- Purpose: bridges a stacker's battery bay along its flank, above the battery, and helps to take the lift mast's pull to the bulkhead. One at each flank: 600 a year.
- Coordinates: x to the rear, z from the floor, in mm.
- It spans from the front wall's rear face, x = 293, to the bulkhead at x = 562, against the inside of the side plate. A cross beam lies above it at z = 780.
- The battery's handles pass below at z = 615.
- The door's fixing tab occupies x = 452 to 534 from z = 730 upward, in the same plane.
- One door vent must stay open: a 14 mm slot from (382, 683) to (478, 698).
- The battery socket hangs on M6 screws at (433, 668) and (537, 668).
- Load: up to 15.6 kN lengthwise, from the mast's upper bolts at z = 735.

Battery below, door tab above: the stay gets what is left between them. Its lower edge at z = 624 clears the handles by 9 mm. At the front it rises to the cross beam. Behind x = 440 it steps down to z = 722, which leaves 8 mm under the tab, and a 15 mm radius eases the inner corner.

The vent slot is repeated through the plate. The weakest section, beside it, is about 84 mm high. In 10 mm S355 the full pull gives 15,600 / 840 = 19 MPa of tension. It also bends the plate, as it comes in up to 66 mm above the middle of that section: with a section modulus of 12,700 mm³, 15,600 × 66 / 12,700 = 81 MPa. Together that is 100 MPa at the upper edge, against a yield strength of 355, so the slot does no harm.

It is laser-cut, and the two socket holes are drilled and tapped M6. Both flanks use the same piece; the socket's threads stay empty on one of them.

The part in CadQuery (millimetres):

```python
"""Side stay. Closes the frame above the battery, and backs the door; it is welded from the battery's side. The near one carries the battery's socket"""

import math
import cadquery as cq

SIDES = (-1, 1)
SIDE_T = 10
WALL_X, WALL_T, WALL_TOP = 283, 10, 790
BULK_X = 562
DOOR_VENTS, VENT_END, VENT_W, VENT_SLOPE = [(375, 683), (405, 646), (440, 611)], 485, 14, 9
DOOR_TAB = (452, 730, 534, 806)
STAY_Z = (624, 722)
PLUG_AT = (485, STAY_Z[0] + 4)
SOCKET_EARS = (52, 40)
SOCKET_SCREWS = [(PLUG_AT[0] + s * SOCKET_EARS[0], PLUG_AT[1] + SOCKET_EARS[1]) for s in SIDES]


def door_vent(x, z):
    run = VENT_END - x - VENT_W
    slope = math.radians(VENT_SLOPE)
    return (
        cq.Workplane("XZ")
        .center((x + VENT_END) / 2, z + run * math.tan(slope) / 2)
        .slot2D(run / math.cos(slope) + VENT_W, VENT_W, VENT_SLOPE)
        .extrude(SIDE_T, both=True)
    )


front, top, (low, high) = WALL_X + WALL_T, WALL_TOP - WALL_T, STAY_Z
stay = (
    cq.Workplane("XZ")
    .polyline([(front, low), (BULK_X, low), (BULK_X, high), (DOOR_TAB[0] - 12, high), (DOOR_TAB[0] - 47, top), (front, top)])
    .close()
    .extrude(SIDE_T / 2, both=True)
    .edges("|Y")
    .edges(cq.selectors.NearestToPointSelector((DOOR_TAB[0] - 12, 0, high)))
    .fillet(15)
)
screw_holes = cq.Workplane("XZ").pushPoints(SOCKET_SCREWS).circle(6 / 2).extrude(SIDE_T, both=True)

result = stay.cut(door_vent(*DOOR_VENTS[0])).cut(screw_holes)
```
